In the head of a fogging robot, a fan puts up to 90 Pa under the lid, and the air must not slip back round the edge of the plate that carries the fan. That plate is 358 mm across and flat on top; it is let down into a thin plastic cone whose inside is about 363 mm across at that level, and it comes out again for service. The gap of about 2 mm varies with the formed cone and has to be closed all round, in peroxide mist. One per robot, 200 a year.

The pressure is tiny, so the seal needs reach, not strength. A formed cone won't be truly round, and a hard ring would touch in some places and gape in others. Soft foam follows it.

I cut a flat ring from 5 mm foam sheet by laser and bond it on the plate's rim. Its inner radius is 176.3 mm, so 2.7 mm of its width lies on the plate and holds the glue. Its outer radius is 183.1 mm, about 1.7 mm more than the cone allows. That squeezes the 6.8 mm width by a quarter, enough to take up an uneven wall and still let the plate slide in and out by hand.

The ring is in one piece, so there is no joint to leak.

The part in CadQuery (millimetres):

```python
"""Head seal. Foam on the head plate's rim, squeezed by a quarter against the cone, so that the fan's air leaves at the nozzles."""

import cadquery as cq

HEAD_SEAL = (176.3, 183.1, 5)

inner, outer, high = HEAD_SEAL
result = cq.Workplane("XY").circle(outer).circle(inner).extrude(high)
```
